A robot's wrist comes off for service, and one of its drive shafts must part there by simply sliding. Design the coupling piece that stays on the long shaft.

Datum is the front end of that shaft, a steel tube ground to 17.84 mm outside. The wrist's stub starts 2 mm ahead of it and has an outside involute spline: module 0.5, 33 teeth, 20°, 10 mm long, with a 0.3 mm chamfer on the end that enters. Behind its teeth the stub narrows to 15.2 mm for 7 mm.

The piece turns at about 5,200 rpm and passes 0.7 N m at peak. It runs inside another shaft with a 22 mm bore. The forearm grows with heat, so the joint slides by some tenths of a millimetre in use. The fitter can't see the teeth as the wrist goes on. 800 a year.

The 22 mm bore round it sets the outside: 21 mm leaves 0.5 mm all round. I turn the socket from C45, 32 mm long, and broach its teeth.

Its rear 20 mm is bored to 17.8 mm and pressed on the tube, 0.04 mm tight, so it needs no key or pin. The wall there is 1.6 mm. The front 12 mm holds the teeth: 2 mm over the gap and 10 mm over the stub's full spline.

The tooth roots reach 17.7 mm, just under the 17.8 mm seat. The broach can therefore run right through, and no relief groove is needed. The teeth are cut on a bore of 15.7 mm, which clears the stub's neck.

A 20° cone at the mouth opens the bore by 1.2 mm on the radius, to 18.1 mm. It centres the unseen stub before its teeth engage. The stub's chamfered end is 16.9 mm across, and the 22 mm bore, which comes with the wrist, lets it sit up to 0.5 mm off centre. A cone of 0.6 mm would open to just 16.9 mm and catch only a stub that is centred already; this one catches a stub 0.6 mm off centre. It is 3.3 mm long and the stub's chamfer 0.3 mm, which leaves 6.4 mm of full teeth in mesh, ample for 0.7 N m.

CAD program (CadQuery, mm):

```python
"""Middle socket. The front end of the long shaft's tube, the brief's datum, lies at z = 400; +z points to the wrist."""

import math
import cadquery as cq

LEAD_IN = 0.5
SEAL_LEAD = 20
SPLINE_MODULE = 0.5
SPLINE_TEETH = {"outer": 53, "middle": 33}
SPLINE_L = 10
SPLINE_GAP = 2
TUBE_SEATS = {"outer": 27.8, "middle": 17.8}  # the bores of the hubs that are pressed on their reground ends


def polar(radius, angle):
    return (radius * math.cos(math.radians(angle)), radius * math.sin(math.radians(angle)))


def tan(degrees):
    return math.tan(math.radians(degrees))


def involute(base, radius):
    angle = math.acos(min(base / radius, 1))
    return math.tan(angle) - angle


def outline(count):
    """The form by which a shaft turns its hub: so many teeth of a spline."""
    step = 360 / count
    pitch = SPLINE_MODULE * count / 2
    base, flank = pitch * math.cos(math.radians(20)), (pitch - 1.25 * SPLINE_MODULE, pitch, pitch + 1.2 * SPLINE_MODULE)
    half = [math.degrees(math.pi * SPLINE_MODULE / 4 / pitch + involute(base, pitch) - involute(base, r)) for r in flank]
    return [polar(r, step * k + s * angle) for k in range(count) for s in (-1, 1) for r, angle in list(zip(flank, half))[::-s]]


def spline_socket(name, d, end):
    """Pressed on a tube's end; the broach goes right through it, and its mouth catches a stub up to 0.6 off centre."""
    teeth, low, high = SPLINE_TEETH[name], end - SOCKET_L, end + SPLINE_GAP + SPLINE_L
    r, seat, bore = d / 2, TUBE_SEATS[name] / 2, SPLINE_MODULE * (teeth - 1.6) / 2
    edge, mouth = min(LEAD_IN, 0.3), 1.2
    profile = [
        (r - LEAD_IN, low),
        (r, low + LEAD_IN),
        (r, high - LEAD_IN),
        (r - LEAD_IN, high),
        (bore + mouth, high),
        (bore, high - mouth / tan(SEAL_LEAD)),
        (bore, end),
        (seat, end),
        (seat, low + edge),
        (seat + edge, low),
    ]
    broach = cq.Workplane("XY", origin=(0, 0, end)).polyline(outline(teeth)).close().extrude(high - end)
    return cq.Workplane("XZ").polyline(profile).close().revolve(360, (0, 0), (0, 1)).cut(broach)


SOCKET_L = 20
MIDDLE_STUB_X = 402
MIDDLE_END = MIDDLE_STUB_X - SPLINE_GAP

result = spline_socket("middle", 21, MIDDLE_END)
```
